- Greased housing for the worm gears of a torch-cutting carriage; carries wheels, motor and torch slide. 400 a year.
- Datum: axle centre. u follows the motor, 30° above the rail; y across; v square to both.
- Axle along y: near bearing 28 × 8, inner face y −27, seal outside it. Far bearing carrier: 43 pilot, face y 39.5, three M4 on radius 26. The axle enters there with a 42.1 gear.
- Worm shaft along v at u 29.03, y −17.04: 22 × 7 bearings, one from v 27, one from v −24 in an M28 × 1 cap.
- Motor: face u 66, centre v 18, 62 spigot, M5 at y ±30, v −26 and 62. The spigot is the gear cover's, whose 70 × 4 flange lies sunk in the face.
- Torch slide: face u −14, M5 at y ±16.5, v 38.5 and 83.5.
- Clutch spindle: 12, along v, at u 0, y 8. Stop pin 8 in the top at u 0, y −4.2; from the far side an M4 retaining screw at v 60 and an M8 detent at v 70.
- Heat shield: face y −41, 34 pilot, M4 at u 53, v −19.
- Grease plug: M16 × 1, near side, u 37, v 25. Radius bar for circles: 10, from the far side at u 16.5, v 79, held by an M5 from the top.
- Wheels start at y ±44.5; rail 31 below axle.
- 2 N m at axle; sparks.

Bores on three crossing axes round a closed grease room suit a casting. At 400 a year I choose sand-cast A356, parted at y 0 with 1.5° of draft. Milling from solid would need access to a room that is mostly closed.

Most walls are about 5 to 6 mm. The tower is not: behind the nose it is solid, 27.5 thick as cast, and on the near side the solid runs on to u 44, over the worm shaft's upper seat. This metal freezes last. The foundry must set feeders for all of it, or it may be porous round the spindle's bore, the slide's threads and that seat. The belly curves at 29 round the axle, which leaves 2 above the rail. The far bore is 43, so the 42.1 gear passes through it and the carrier then closes it.

The tower rises to v 90. That backs the slide's upper screws at 83.5 and guides the clutch spindle over more than 60 mm. The motor face, nose and tower top carry 2.5 of stock and are milled. The worm shaft's upper seat and the cap's thread are cut from below in one line, because their distance from axle and motor sets the mesh of both worms.

The model, in CadQuery:

```python
"""Gear case."""

import math
import cadquery as cq

AXLE_BEARING_Y = 27
CARRIER_Y = 39.5
CARRIER_BORE = 43
CARRIER_SCREWS, CARRIER_SCREW_R = (60, 180, 300), 26
FIRST, SECOND = dict(module=0.8, teeth=30, worm_d=10), dict(module=1, teeth=40, worm_d=18)
PRESS = 0.02


def lead_angle(stage):
    return math.degrees(math.asin(stage["module"] / stage["worm_d"]))


def lead(stage):
    return math.pi * stage["module"] / math.cos(math.radians(lead_angle(stage)))


def pitch_d(stage):
    return stage["teeth"] * lead(stage) / math.pi


MOTOR_V = 18
LAY_U = (pitch_d(SECOND) + SECOND["worm_d"]) / 2
LAY_Y = -(pitch_d(FIRST) + FIRST["worm_d"]) / 2
LAY_BEARINGS_V = (-24, 27)
CAP_SEAT_V = -28
CAP_THREAD = (28, 1)
CLUTCH_Y = 8
CLUTCH_SWING = 110
SPINDLE_D = 12
STOP_PIN = (8, 24)
CROSS_PIN = (6, 24)
SPINDLE_GROOVE_V = 60
SPINDLE_SCREW_Y, SPINDLE_SPOT_D = 23, 9  # a milled spot face sets how far the retaining screw reaches into the spindle's groove
DETENT_V = 70
DRAFT, STOCK, BLEND = 1.5, 2.5, 3
JOINT_U = 66
FLANGE_SIZE = (78, 102)
FLANGE_SCREWS = [(y, MOTOR_V + v) for y in (-30, 30) for v in (-44, 44)]
NOSE_U, TOWER_V, TOWER_HALF, CASE_HALF = -14, 90, 25, 38
SHIELD_Y, SHIELD_T, SHIELD_PILOT_D, SHIELD_SCREW = 41, 1.9, 34, (53, -19)
PLUG_AT = (37, 25)
PLUG_SEAT_Y = -36.5
RADIUS_SOCKET, RADIUS_BAR_D = (16.5, 19, 79), 10
FIELD_D = 62
COVER_D = 70
COVER_T = 4
HOLDER_SCREWS = [(y, v) for y in (-16.5, 16.5) for v in (38.5, 83.5)]
X, Y, Z = cq.Vector(1, 0, 0), cq.Vector(0, 1, 0), cq.Vector(0, 0, 1)
COARSE = {2: 0.4, 3: 0.5, 4: 0.7, 5: 0.8, 6: 1, 8: 1.25, 10: 1.5, 12: 1.75}


def polar(r, angle, about=(0, 0)):
    return about[0] + r * math.cos(math.radians(angle)), about[1] + r * math.sin(math.radians(angle))


def radial(angle):
    return cq.Vector(*polar(1, angle), 0)


def side_point(point, y=0):
    return cq.Vector(point[0], y, point[1])


def outline(points, workplane, inset=0):
    """A closed outline through points (x, y), or (x, y, radius) at a rounded corner.

    The points run counterclockwise; inset moves every side inwards.
    """
    corners = []
    for before, point, after in zip(points[-1:] + points[:-1], points, points[1:] + points[:1]):
        here = cq.Vector(*point[:2])
        back = (cq.Vector(*before[:2]) - here).normalized()
        on = (cq.Vector(*after[:2]) - here).normalized()
        turn = on.cross(back).z
        here = here + (back + on) * (inset / turn)
        if len(point) < 3 or not point[2]:
            corners.append([here])
            continue
        radius = point[2] - math.copysign(inset, turn)
        half = back.getAngle(on) / 2
        reach, rise = radius / math.tan(half), radius / math.sin(half) - radius
        corners.append([here + back * reach, here + (back + on).normalized() * rise, here + on * reach])
    path = workplane.moveTo(corners[0][-1].x, corners[0][-1].y)
    for corner in corners[1:] + corners[:1]:
        path = path.lineTo(corner[0].x, corner[0].y)
        if len(corner) == 3:
            path = path.threePointArc((corner[1].x, corner[1].y), (corner[2].x, corner[2].y))
    return path.close()


def side(y=0):
    """The plane of a side view, at this y."""
    return cq.Workplane("XZ", origin=(0, y, 0))


def rounded_box(x0, y0, x1, y1, radius=0):
    return [(x0, y0, radius), (x1, y0, radius), (x1, y1, radius), (x0, y1, radius)]


def bore(kind, start, along, d, depth, pitch=None, sink=0):
    """The solid that a hole takes away."""
    # Diameter and depth of the drill that goes first.
    drill, end = d, depth
    if kind == "tap":
        pitch = pitch or COARSE[d]
        drill, end = round(d - pitch + 0.01, 1), depth + 2.2 * pitch
    elif kind == "ream":
        drill, end = round(d - (0.2 if d < 13 else 0.5), 1), depth + 0.6
    flat_bottomed = kind in ("flat", "bore") or kind == "tap" and d > 14
    point = 0 if flat_bottomed else drill / 2 / math.tan(math.radians(59))
    sink = sink or (d + 0.8) * (kind in ("ream", "bore"))
    mouth = [(sink / 2, 0), (d / 2, (sink - d) / 2)] if sink > d else [(d / 2, 0)]
    floor = [(drill / 2, depth), (drill / 2, end)] if end > depth else []
    across = Y if abs(along.x) > 0.99 else X
    return (
        cq.Workplane(cq.Plane(start, across, across.cross(along)))
        .polyline([(0, 0), *mouth, (d / 2, depth), *floor, (0, end + point)])
        .close()
        .revolve(360, (0, 0, 0), (0, 1, 0))
    )


def drafted(points, y0, y1):
    """A side outline at y0, drafted inwards on its way to y1."""
    lean = abs(y1 - y0) * math.tan(math.radians(DRAFT))
    wires = [outline(points, side(y0)).val(), outline(points, side(y1), lean).val()]
    return cq.Workplane(obj=cq.Solid.makeLoft(wires, True))


def half_slab(points, half, edge=0):
    """The near half of a cast form, drafted from the parting at y = 0, with rounded edges."""
    form = drafted(points, 0, -half)
    return form.faces("<Y").edges().fillet(edge) if edge else form


def slab(points, half, edge=0):
    """A cast form: a side outline, drafted from the parting at y = 0 to both sides, with rounded edges."""
    form = half_slab(points, half, edge)
    return form.union(form.mirror("XZ"))


def drafted_section(size, top_r, bottom_r, u):
    """The near half of a rounded cross section about the motor's axis, drafted from the parting."""
    y, v = size[0] / 2, size[1] / 2
    lean = y * math.tan(math.radians(DRAFT))
    points = [(0, -v), (0, v), (-y, v - lean, top_r), (-y, lean - v, bottom_r)]
    return outline(points, cq.Workplane("YZ", origin=(u, 0, MOTOR_V)))


def flange(u0, u1):
    form = drafted_section(FLANGE_SIZE, 8, 8, u0).extrude(u1 - u0)
    form = form.intersect(slab(rounded_box(u0, -50, u1, 90), 45))
    return form.union(form.mirror("XZ"))


def blend(casting, form):
    """Adds the near half of a form to the casting, with a fillet round its foot."""
    old = cq.Compound.makeCompound(casting.edges().vals() + form.edges().vals())

    def at_foot(edge):
        middle = cq.Vertex.makeVertex(*edge.positionAt(0.5).toTuple())
        return edge.Center().y < -0.1 and middle.distance(old) > 1e-3

    return casting.union(form).edges().filter(at_foot).fillet(BLEND)


def boss(point, r, y0, y1):
    """A drafted round boss that stands from y0 out to y1."""
    height = abs(y1 - y0)
    return cq.Workplane(
        obj=cq.Solid.makeCone(r + height * math.tan(math.radians(2)), r, height, side_point(point, y0), Y * (y1 - y0))
    )


def rod(start, way, d, length):
    return cq.Workplane(obj=cq.Solid.makeCylinder(d / 2, length, cq.Vector(start), way))


def beyond(origin, way, size=400):
    """All that lies past a machined face."""
    return cq.Workplane(cq.Plane(origin, normal=way)).box(size, size, size, centered=(True, True, False))


CROSS_PIN_WAY = radial(CLUTCH_SWING / 2)
CLUTCH_STOP = (0, CLUTCH_Y - (STOP_PIN[0] + CROSS_PIN[0]) / 2 / CROSS_PIN_WAY.x)
CARRIER_SCREWS_AT = [polar(CARRIER_SCREW_R, a) for a in CARRIER_SCREWS]
CASE_HOLES = dict(
    joint=[
        bore("bore", (JOINT_U, 0, MOTOR_V), -X, COVER_D + 0.3, COVER_T),
        bore("bore", (JOINT_U - COVER_T, 0, MOTOR_V), -X, FIELD_D, 12, sink=FIELD_D + 2),
        *[bore("tap", (JOINT_U, y, v), -X, 5, 11) for y, v in FLANGE_SCREWS],
    ],
    nose=[bore("tap", (NOSE_U, y, v), X, 5, 8.5) for y, v in HOLDER_SCREWS],
    top=[
        bore("ream", (0, CLUTCH_Y, TOWER_V), -Z, SPINDLE_D, 70),
        bore("ream", (*CLUTCH_STOP, TOWER_V), -Z, STOP_PIN[0] - PRESS, 15.5),
        bore("tap", (*RADIUS_SOCKET[:2], TOWER_V), -Z, 5, 9),
    ],
    bottom=[
        bore("flat", (LAY_U, LAY_Y, CAP_SEAT_V - 6), Z, 35, 6),
        bore("tap", (LAY_U, LAY_Y, CAP_SEAT_V), Z, CAP_THREAD[0], 13, CAP_THREAD[1]),
        bore("bore", (LAY_U, LAY_Y, LAY_BEARINGS_V[1] - 1.5), Z, 22, 8.5, sink=24.4),
        bore("flat", (LAY_U, LAY_Y, LAY_BEARINGS_V[1] + 7), Z, 16, 1.5),
    ],
    near=[
        bore("tap", side_point(SHIELD_SCREW, -SHIELD_Y), Y, 4, 7),
        bore("flat", side_point(PLUG_AT, PLUG_SEAT_Y - 3), Y, 38, 3),
        bore("tap", side_point(PLUG_AT, PLUG_SEAT_Y), Y, 16, 5.6, 1),
        bore("bore", (0, -SHIELD_Y - SHIELD_T, 0), Y, 28, SHIELD_Y + SHIELD_T - AXLE_BEARING_Y),
        bore("flat", (0, -AXLE_BEARING_Y, 0), Y, 24, 4),
    ],
    far=[
        bore("flat", (0, TOWER_HALF, SPINDLE_GROOVE_V), -Y, SPINDLE_SPOT_D, TOWER_HALF - SPINDLE_SCREW_Y),
        bore("tap", (0, SPINDLE_SCREW_Y, SPINDLE_GROOVE_V), -Y, 4, 12),
        bore("tap", (0, TOWER_HALF, DETENT_V), -Y, 8, 15.5),
        bore("drill", (RADIUS_SOCKET[0], TOWER_HALF, RADIUS_SOCKET[2]), -Y, RADIUS_BAR_D, 30),  # takes the radius bar for circles
        bore("bore", (0, CARRIER_Y, 0), -Y, CARRIER_BORE, 19, sink=CARRIER_BORE + 1.6),
        *[bore("tap", side_point(p, CARRIER_Y), -Y, 4, 9.5) for p in CARRIER_SCREWS_AT],
    ],
)


def gear_case_casting():
    casting = half_slab([(90, -35), (90, 49), (-1, 49, 10), (-29, 10, 25), (-29, -27.2, 29)], CASE_HALF, 6)
    tower = [(NOSE_U - STOCK, 15), (70, 15), (70, 63), (20, TOWER_V + STOCK, 12), (NOSE_U - STOCK, TOWER_V + STOCK, 6)]
    casting = blend(casting, half_slab(tower, TOWER_HALF, 5))
    far_half = casting.mirror("XZ")
    casting = blend(casting, boss((0, 0), 21, -30, -SHIELD_Y - SHIELD_T - 1.5))
    casting = casting.union(far_half).cut(beyond((60, 0, 0), X))
    casting = casting.union(boss((0, 0), 27, 24, CARRIER_Y + 1.5))
    for p in CARRIER_SCREWS_AT:
        casting = casting.union(boss(p, 5.5, 0, CARRIER_Y + 1.5))
    casting = casting.union(flange(57, JOINT_U + STOCK))
    return casting.union(boss(SHIELD_SCREW, 6, -30, -SHIELD_Y - 1.5))


def gear_case_core():
    core = (
        slab([(30, -23.5), (30, 23.5), (-23.5, 23.5, 23), (-23.5, -23.5, 23)], 25, 3)
        .union(slab([(17.5, -27, 5), (52, -27, 5), (52, 43, 5), (13, 43, 5), (13, 14, 5), (17.5, 7, 5)], 33, 3))
        .cut(drafted([(4, -34), (58, -34), (58, -16), (17.5, -16, 3)], -40, 2))
        .union(slab([(11, 20), (51, 20), (51, 66, 6), (11, 69, 6)], 19, 4))
        .union(rod((46, 0, MOTOR_V), X, FIELD_D - 4, 60))
        .cut(drafted(rounded_box(4, LAY_BEARINGS_V[1] - 1.5, 44, 76, 5), -40, -3))
        .cut(boss((0, 0), 25, 40, 25.5))
    )
    for p in CARRIER_SCREWS_AT:
        core = core.cut(boss(p, 5.5, 40, 25.5))
    return core


case = (
    gear_case_casting()
    .cut(gear_case_core())
    .cut(beyond((JOINT_U, 0, 0), X))
    .cut(beyond((0, 0, TOWER_V), Z))
    .cut(outline(rounded_box(NOSE_U - 10, 32, NOSE_U, 100), side()).extrude(30, both=True))
    .cut(beyond((0, -SHIELD_Y, 0), -Y).cut(rod((0, 0, 0), -Y, SHIELD_PILOT_D, SHIELD_Y + SHIELD_T)))
    .cut(beyond((0, CARRIER_Y, 0), Y))
)
for group in CASE_HOLES.values():
    for hole in group:
        case = case.cut(hole)

result = case
```
